The brush rollers of a pool robot are plain tubes. This end piece gives a tube its bearing journal and couples it to a gear or a track wheel. One design must serve three places. Distances run outward from the tube's end.

- Tube: PVC, 44 mm outside, bored to 39 for 19 mm, with one notch 6 mm wide and 9 deep.
- The brush sleeve on the tube is 48 mm across at its base and must not creep off.
- Bearing: 20.3 mm bore, narrowing outward by 0.6° a side, somewhere between 3.3 and 26.2.
- Gear or wheel: a 16.1 mm hexagon socket, 14.5 deep, from 26.5, held by a 3.5 × 13 thread-forming screw.
- Torque: 3 N m from a gear when its brush jams, 6.7 N m from a track wheel when its roller jams.
- Track load: up to 350 N across the axis at 34, with the bearing's middle at 14.8.
- The roller must fill with water and drain.
- Wet running with grit; 90,000 a year.

A journal that runs wet, a coupling and a plug for the tube fit in one acetal moulding.

The cup goes 18 mm into the tube and grips over its first 7 mm with 0.09 mm of interference. Grip alone should not carry a jam, so a key 5.8 mm wide sits in the notch. At 6.7 N m it presses on the tube with about 330 N, or 30 MPa. The tube's PVC yields at about 50 MPa, so it bears that. A 48 mm flange covers the end of the brush sleeve.

The journal starts at 20 mm and tapers by 0.6°, as the bearing does, so the play stays even and the mould opens. The track load bends it by 350 N × 19.2 mm = 6.7 N m, about 13 MPa in its hollow section.

The inside is cored to keep the walls even. A small central boss remains for the screw, inside a 16 mm hexagon. Four 4 mm holes in the flange let water in and out.

CAD program (CadQuery, mm):

```python
"""Roller adapter."""

import math
import cadquery as cq

WALL = 3  # the hexagon's closed end
RIB_DRAFT = 0.6  # journal, hexagon, key and screw hole
SCREW = (3.5, 13)
PILOT = {2.9: 2.3, 3.5: 2.8, 4.2: 3.4}
TUBE_D = 44
ROLLER_KEY = 6
PLUG_LONG = 18
PLUG_GRIP = 7
SEAT_D = 39
FLOOD_HOLES, FLOOD_D, FLOOD_R = 4, 4, 13.8  # the rollers fill and drain through their ends
FLANGE_D, FLANGE_THICK, JOURNAL_D, JOURNAL_LONG, HEXAGON, HEXAGON_LONG = 48, 3, 20, 23.5, 16, 14.5


def tan(degrees):
    return math.tan(math.radians(degrees))


def plan(z):
    return cq.Workplane("XY", origin=(0, 0, z))


def turn(points):
    """Revolves the corners (radius, z) about z."""
    return cq.Workplane("XZ").polyline(points).close().revolve(360, (0, 0, 0), (0, 1, 0))


def plug_section(fit):
    """The cup that goes into the tube, and the flange; from the inside of the flange round to its outside."""
    outside = (SEAT_D + fit) / 2
    return [(outside - 2.6, 0), (outside - 2.3, -PLUG_LONG), (outside - 0.7, -PLUG_LONG), (outside, -PLUG_GRIP), (outside, 0), (FLANGE_D / 2, 0), (FLANGE_D / 2, FLANGE_THICK)]


def flood_holes():
    return plan(0).polarArray(FLOOD_R, 180 / FLOOD_HOLES, 360, FLOOD_HOLES).circle(FLOOD_D / 2).extrude(FLANGE_THICK)


def roller_key():
    inner, outer = SEAT_D / 2 - 1, TUBE_D / 2 - 0.7
    return plan(0).center((inner + outer) / 2, 0).rect(outer - inner, ROLLER_KEY - 0.2).extrude(-ROLLER_KEY, taper=RIB_DRAFT)


def adapter(cup):
    shoulder = FLANGE_THICK + JOURNAL_LONG
    end, tip = shoulder + HEXAGON_LONG, JOURNAL_D / 2 - JOURNAL_LONG * tan(RIB_DRAFT)
    body = turn([*cup, (JOURNAL_D / 2, FLANGE_THICK), (tip, shoulder - 0.3), (tip - 0.3, shoulder), (0, shoulder), (0, 0)])
    hexagon = plan(shoulder).polygon(6, 2 * HEXAGON / math.sqrt(3)).extrude(HEXAGON_LONG, taper=RIB_DRAFT)
    bore = turn([(0, 0), (7.6, 0), (7.2, shoulder - 3), (6.2, shoulder - 1.5), (6, end - WALL), (3.7, end - WALL), (3.55, end - 11.5), (0, end - 11.5)])
    pilot = plan(end).circle((PILOT[SCREW[0]] + 0.1) / 2).extrude(-12, taper=RIB_DRAFT)
    return body.union(hexagon).cut(bore).cut(pilot).cut(flood_holes())


result = adapter(plug_section(0.09)).union(roller_key())
```
